A robotic mower runs into trees and furniture at 25 m/min. It weighs 9.5 kg, so a bump is 0.83 J, and it may then push with 89 N. This band protects the painted-look plastic nose and carries two charging plates.

Datum: ground below mid-axle; x right, y forward, z up, in mm. At z=100 the nose's right half passes through x/y 200/88, 190/162, 161/238, 146/273, 132/302, 115/325, 94/341, 73/352 and 46/357; a ridge inside x=±47 stands at y=360. The walls are nearly upright. The nose's lower edge is at z=35 as far forward as y=236, then rises to 63 at y=316. A bonnet panel begins at z=126.5 in front. The wheel arch, radius 119 about y=0, z=112, stays open.

The plates, 46 × 11 × 1, centre on (±97,344,98), turned 33° outward and 4° up. Each has a flat 14 mm middle, ends falling back 7°, and an M4 stud through the wall. It must not turn. 12,000 a year.

Sunlight and knocks point to ASA, which is common in outdoor housings, injection moulded in one piece so that no joint faces a tree.

The band follows the nose with 0.1 mm for glue. It is 3 mm thick along the sides. At the front it has to take in the ridge: its face stands 5.3 mm off the nose at the ridge's edges and 7.3 mm at the middle, which leaves about 2 mm of plastic over the edges and 4 mm at the middle.

Along its lower edge a lip stands out from the nose: 6.5 mm at the sides and up to 17 in front, where most bumps land. A solid lip of that depth would sink and cool slowly, so it is hollow from below, with an outer wall of about 2.7 mm.

Each charging plate gets a pad with the same flat middle and 7° ends, so the plate lies on plastic all along. A ledge 0.7 mm proud runs just under the plate's lower edge and stops it turning on its single stud. The 4.5 mm stud holes are drilled after moulding, because they run nearly level, across the mould's upright pull.

The model, in build123d:

```python
"""Bumper."""

import functools
import math
from build123d import *

WALL = 3
COVE = WALL / 2  # radius in the inside corners between the walls of mouldings
DRAFT = 1
AXLE_Z = 112
DECK_CIRCLE, ARCH_CIRCLE, RIM_CIRCLE = (5, 106, 128), (12, 113, 140), (3, 111, 129)
DECK_Z = 235
ARCH_ROWS = [(-84, 115, 150, 183, -60, 124), (-66, 113, 150, 183.5, -46, 106), (-48, 111, 150, 184.5, -28, 86),
             (-30, 108, 150, 185.5, -8, 66), (-12, 105, 150, 187, 14, 48), (5, 103, 149, 188, 36, 34),
             (20, 101, 146, 189, 56, 25), (34, 100, 141, 190, 74, 20)]
VALLEY_ROW = [(0, 88, 235), (99, 92, 234), (138, 106, 216), (190, 90, 207), (201, 88, 110), (204, 88, 20)]
NOSE_ROWS = [(128, 235, 97, 233, 135, 214, 184, 199, 200, 203, 0), (162, 232, 94, 229, 131, 209, 175, 194, 192, 196, 0),
             (200, 226, 89, 222, 125, 202, 163, 189, 178, 182, 0), (238, 217, 84, 212, 119, 192, 151, 182, 162, 166, 0),
             (272, 206, 80, 201, 113, 181, 139, 172, 147, 151, 1), (300, 195, 76, 190, 106, 172, 126, 163, 133, 137, 2),
             (322, 183, 71, 178, 95, 164, 109, 156, 115, 119, 3), (338, 170, 63, 166, 80, 156, 90, 149, 95, 98, 3),
             (349, 156, 50, 153, 62, 146, 69, 140, 73, 76, 3), (354, 142, 30, 140, 38, 135, 43, 130, 46, 48, 3)]
WAIST_Z, FOOT_Z, RAKE_Z = 110, 20, 150
BLENDS = [9, 7, 4]  # how far the roundings of deck edge, crease and shoulder reach
ARCH_R = 119
SKIRT = [(101, 35), (236, 35), (316, 63), (420, 63)]  # lower edge from the arch to the nose (y, z)
BONNET_LINE = [(96, 241), (135, 241), (182, 236), (232, 225), (281, 208), (320, 188), (344, 167), (355, 143), (359, 112), (361, 80), (363, 45)]
BONNET_W = (114, 94)
FLANK = 1.3  # run to rise of the bonnet's flanks
BUMPER_ROWS = [(6.5, 10, 3), (6.5, 10, 3), (7, 11, 3), (7.5, 12, 3), (8, 15, 3), (9, 18, 3), (10, 20, 3), (12, 21, 3), (15, 22, 3), (17, 22, 3.5), (16, 22, 5.3)]
BUMPER_TOP = [(80, 108), (170, 102), (238, 92, 20), (308, 126, 20), (420, 126)]
CONTACT_ROW = 7
CONTACT_Z = 98
CONTACT_L = 46
CONTACT_H = 11
CONTACT_FLAT = 14
CONTACT_BEND = 7
STUD_HOLE = 4.5


def tan(angle):
    return math.tan(math.radians(angle))


def polar(radius, angle, centre=(0, 0)):
    return centre[0] + radius * math.cos(math.radians(angle)), centre[1] + radius * math.sin(math.radians(angle))


def both_sides(half):
    """Corners of a symmetric outline from those of its right half."""
    return [*half, *((-c[0], *c[1:]) for c in reversed(half) if c[0])]


def outline_edges(corners, inset=0.0, z=0.0):
    """Lines and arcs through corners (u, v) or (u, v, radius), moved inward by inset."""
    points = [Vector(c[0], c[1], z) for c in corners]
    sense = math.copysign(1, sum(a.cross(b).Z for a, b in zip(points, points[1:] + points[:1])))
    arcs = []
    for k, point in enumerate(points):
        a, b = (point - points[k - 1]).normalized(), (points[(k + 1) % len(points)] - point).normalized()
        point += Vector(-a.Y - b.Y, a.X + b.X) * (sense * inset / (1 + a.dot(b)))
        if len(corners[k]) < 3 or not corners[k][2]:
            arcs.append((point, None, point))
            continue
        radius = max(corners[k][2] - inset * sense * math.copysign(1, a.cross(b).Z), 0.4)
        half = math.radians(a.get_angle(b)) / 2
        reach, rise = radius * math.tan(half), radius / math.cos(half) - radius
        arcs.append((point - a * reach, point + (b - a).normalized() * rise, point + b * reach))
    edges = []
    for (start, middle, end), following in zip(arcs, arcs[1:] + arcs[:1]):
        if middle is not None:
            edges.append(Edge.make_three_point_arc(start, middle, end))
        edges.append(Edge.make_line(end, following[0]))
    return edges


def outline(corners, inset=0.0, z=0.0):
    return Wire(outline_edges(corners, inset, z))


def drafted(corners, start, end, draft=DRAFT, plane=Plane.XY, inset=0.0):
    """An extrusion along the plane's normal that has its size at start and narrows toward end."""
    if not draft:
        return Solid.extrude(plane * Face(outline(corners, inset, start)), plane.z_dir * (end - start))
    near, far = (outline_edges(corners, inset + abs(z - start) * tan(draft), z) for z in (start, end))
    faces = [Face(Wire(near)), Face(Wire(far))]
    for a, b in zip(near, far):
        if a.geom_type == GeomType.LINE:
            faces.append(Face(Wire.make_polygon([a @ 0, a @ 1, b @ 1, b @ 0])))
        elif (a.arc_center - b.arc_center).length - abs(end - start) < 1e-9:
            axis = Axis(a.arc_center, (a @ 0 - a.arc_center).cross(a % 0))
            faces.append(Face.revolve(Edge.make_line(a @ 0, b @ 0), math.degrees(a.length / a.radius), axis))
        else:
            faces.append(Face.make_surface_from_curves(a, b))
    return plane * Solid(Shell(faces)).fix()


def peg(d, start, end, at=(0, 0), draft=DRAFT, plane=Plane.XY):
    """A round boss or hole that has its diameter at start and narrows toward end."""
    base = Plane(plane.from_local_coords((*at, start)), x_dir=plane.x_dir, z_dir=plane.z_dir * math.copysign(1, end - start))
    length = abs(end - start)
    return Solid.make_cone(d / 2, d / 2 - length * tan(draft), length, base) if draft else Solid.make_cylinder(d / 2, length, base)


def pair(shape):
    return [shape, shape.mirror(Plane.YZ)]


def across(corners, x0=-260, x1=260):
    """A side view (y, z) drawn out across the mower."""
    return drafted(corners, x0, x1, 0, Plane.YZ)


@functools.cache
def hood_rows():
    """For each section, from the rear hem to the nose: crown, deck edge, crease, shoulder, waist and foot."""
    rows = []
    for angle, deck_x, ridge_x, rim_x, foot_y, foot_z in ARCH_ROWS:
        deck, ridge, rim = (polar(c[2], 90 - angle, c) for c in (DECK_CIRCLE, ARCH_CIRCLE, RIM_CIRCLE))
        if angle > 0:
            deck = (deck[0], DECK_Z - 1)
        if not rows:
            deck, ridge, rim = ((c[0] - math.sqrt(c[2] ** 2 - (foot_z - c[1]) ** 2), foot_z) for c in (DECK_CIRCLE, ARCH_CIRCLE, RIM_CIRCLE))
        crown = polar(1, 90 - min(angle, 0), deck) if rows else (deck[0] - 1, foot_z)
        foot_x = VALLEY_ROW[-1][0] - (foot_z - FOOT_Z) / 9
        waist = (rim_x + (foot_x - rim_x) * 0.78, (rim[0] + foot_y) / 2, (rim[1] + foot_z) / 2)
        rows.append([(0, *crown), (deck_x, *deck), (ridge_x, *ridge), (rim_x, *rim), waist, (foot_x, foot_y, foot_z)])
    rows.append(VALLEY_ROW)
    for y, crown_z, *sizes, waist_x, foot_x, rake in NOSE_ROWS:
        spots = [(0, crown_z), *zip(sizes[::2], sizes[1::2]), (waist_x, WAIST_Z), (foot_x, FOOT_Z)]
        rows.append([(x, y + (RAKE_Z - z) * tan(rake), z) for x, z in spots])
    return [[Vector(p) for p in row] for row in rows]


def sunk_rows(depth):
    """The hood's rows, moved square to its faces: inward by depth."""
    rows, out = hood_rows(), []
    for k, row in enumerate(rows):
        before, after, moved = rows[max(k - 1, 0)], rows[min(k + 1, len(rows) - 1)], []
        for i, point in enumerate(row):
            ahead = (after[i] - point).normalized() if after is not row else Vector()
            along = ahead + ((point - before[i]).normalized() if before is not row else Vector())
            spans = [Vector(1, 0, 0)] * 2 if i == 0 else [point - row[i - 1], row[i + 1] - point if i < 5 else point - row[i - 1]]
            a, b = (span.cross(along).normalized() for span in spans)
            point -= (a + b) * (depth / (1 + a.dot(b)))
            if k == 0:
                point = Vector(point.X, point.Y, row[i].Z)
            if after is row:
                point = Vector(point.X, row[i].Y - depth + (row[i].Z - point.Z) * tan(NOSE_ROWS[-1][-1]), point.Z)
            moved.append(point)
        out.append(moved)
    return out


def hood_section(row):
    """The crowned deck, three rounded creases, and the side wall that curves from shoulder to foot."""
    crown, *corners, waist, foot = row
    points, bends = [crown, *corners, waist], []
    for before, corner, after, reach in zip(points, corners, points[2:], BLENDS):
        reach = min(reach, 0.4 * (corner - before).length, 0.4 * (after - corner).length)
        if before is crown:
            before = crown + Vector(corner.X / 2, 0, 0)
        bends.append([corner + (before - corner).normalized() * reach, corner, corner + (after - corner).normalized() * reach])
    curves = [[crown, crown + Vector(corners[0].X / 2, 0, 0), bends[0][0]], bends[0], [bends[0][2], bends[1][0]], bends[1],
              [bends[1][2], bends[2][0]], bends[2], [bends[2][2], waist, foot]]
    left = [[Vector(-p.X, p.Y, p.Z) for p in reversed(curve)] for curve in reversed(curves)]
    curves += [[foot, left[0][0]], *left]
    return Wire([Edge.make_bezier(*curve) if len(curve) > 2 else Edge.make_line(*curve) for curve in curves])


@functools.cache
def hood_body(depth=0.0):
    """The hood as a solid, depth under its outer face: arches, the valley ahead of them, and the nose."""
    rows, valley = sunk_rows(depth), len(ARCH_ROWS)
    behind, ahead = ([v + (p - v) * 0.3 for v, p in zip(rows[valley], rows[valley + way])] for way in (-1, 1))
    middle = [(a + b) / 4 + v / 2 for a, v, b in zip(behind, rows[valley], ahead)]
    runs = [[*rows[:valley], behind], [behind, middle, ahead], [ahead, *rows[valley + 1:]]]
    faces = [face for run in runs for face in Shell.make_loft([hood_section(row) for row in run]).faces()]
    return Solid(Shell([*faces, Face(hood_section(rows[0])), Face(hood_section(rows[-1]))])).fix()


def bonnet_loft(depth, wider=0, drop=17):
    line, sections = Edge.make_spline([(0, y, z) for y, z in BONNET_LINE]), []
    for k in range(19):
        half = (BONNET_W[0] + (BONNET_W[1] - BONNET_W[0]) * min(k / 13, 1)) / 2 - depth / 3 + wider
        plane = Plane(line.position_at(k / 18), x_dir=(1, 0, 0), z_dir=-line.tangent_at(k / 18))
        sections.append(plane * outline(both_sides([(half + FLANK * (drop - depth), -drop), (half, -depth, 5)])))
    return Solid.make_loft(sections)


def side_at(row, z):
    """Where a row's side wall passes height z."""
    shoulder, waist, foot = row[3:]
    spots = [shoulder * (1 - t) ** 2 + waist * (2 * t * (1 - t)) + foot * t * t for t in (k / 400 for k in range(401))]
    return min(spots, key=lambda p: abs(p.Z - z))


def skirt_z(y):
    (y0, z0), (y1, z1) = SKIRT[1:3]
    return z0 + (z1 - z0) * min(max((y - y0) / (y1 - y0), 0), 1)


def outward(k):
    """The level direction out of the side wall at row k."""
    rows = hood_rows()
    here, before, after = rows[k][4], rows[k - 1][4], rows[k + 1][4] if k + 1 < len(rows) else Vector(0, rows[k][4].Y + 1, WAIST_Z)
    along = (here - before).normalized() + (after - here).normalized() if k > len(ARCH_ROWS) else Vector(0, 1, 0)
    return Vector(along.Y, -along.X).normalized()


def bumper_band(groove=False):
    """The band round the nose, lofted through upright sections, or the groove under its lip."""
    halves, top = [], BUMPER_TOP[-1][1] + 2
    for k, (lip, high, thick) in enumerate(BUMPER_ROWS, len(ARCH_ROWS)):
        row, out = hood_rows()[k], outward(k)
        low = skirt_z(row[5].Y) - 1
        base = side_at(row, low)
        levels = [low + high + 1, (top + low + high) / 2, top]
        a, b, c = ((side_at(row, z) - base).dot(out) + thick for z in levels)
        corners = ([(-6, low - 12), (lip - 2.5, low - 12), (lip - 2.9 - high / 40, low + high - 4.5, COVE), (-6, low + high - 2)] if groove else
                   [(-2, low - 8), (lip + 0.2, low - 8), (lip - high / 40, low + high - 2, 1.5), (a, levels[0], 1), (b + 0.1, levels[1]), (c, top), (c - thick - 2, top)])
        halves.append(Plane((base.X, base.Y, 0), x_dir=out, z_dir=out.cross(Vector(0, 0, 1))) * outline(corners))
    nose = Plane((0, base.Y + 2, 0), x_dir=(0, 1, 0), z_dir=(1, 0, 0)) * outline(corners)
    return Solid.make_loft([*halves, nose, *(w.mirror(Plane.YZ) for w in reversed(halves))])


def under_bumper():
    return across([(0, SKIRT[0][1] - 1), *((y, z - 1, 40) for y, z in SKIRT[1:-1]), (SKIRT[-1][0], SKIRT[-1][1] - 1), (SKIRT[-1][0], -20), (0, -20)])


def contact_plane(side=1):
    """The seat of a charging contact: x along the bumper, y up, z outward."""
    k = len(ARCH_ROWS) + 1 + CONTACT_ROW
    out = outward(k)
    spot = side_at(hood_rows()[k], CONTACT_Z) + out * 4.2
    return Plane((side * spot.X, spot.Y, spot.Z), x_dir=(-out.Y, side * out.X, 0), z_dir=(side * out.X, out.Y, tan(4)))


def stud_holes():
    return [peg(STUD_HOLE, 3, -12, draft=0, plane=contact_plane(side)) for side in (1, -1)]


@functools.cache
def bumper_moulding():
    half, flat, drop = CONTACT_L / 2 + 2, CONTACT_FLAT / 2, tan(CONTACT_BEND)
    seat = contact_plane()
    pad, ledge = (drafted(both_sides([(half + 3 + proud, -9), (half + proud, (flat - half) * drop + proud), (flat, proud)]), top, low, 0, Plane(seat.origin, x_dir=-seat.x_dir, z_dir=seat.y_dir))
                  for proud, top, low in ((0, CONTACT_H / 2 + 2.5, -12), (0.7, -CONTACT_H / 2 - 0.15, -15)))  # the ledge keeps the contact from turning
    with BuildPart() as bumper:
        add(bumper_band())
        add(pair(pad + ledge))
        add(across([*BUMPER_TOP, (BUMPER_TOP[-1][0], 160), (BUMPER_TOP[0][0], 160)]), mode=Mode.SUBTRACT)
        add(across([(0, 20), (SKIRT[0][0] - 3, 20), (ARCH_R, AXLE_Z - 14, 100), (ARCH_R, 130), (0, 130)]), mode=Mode.SUBTRACT)
        add(bumper_band(groove=True), mode=Mode.SUBTRACT)
        add(under_bumper(), mode=Mode.SUBTRACT)
        add(hood_body(-0.1), mode=Mode.SUBTRACT)
        add(bonnet_loft(-0.1), mode=Mode.SUBTRACT)
    return bumper.part


with BuildPart() as bumper:
    add(bumper_moulding())
    add(stud_holes(), mode=Mode.SUBTRACT)

result = bumper.part
```
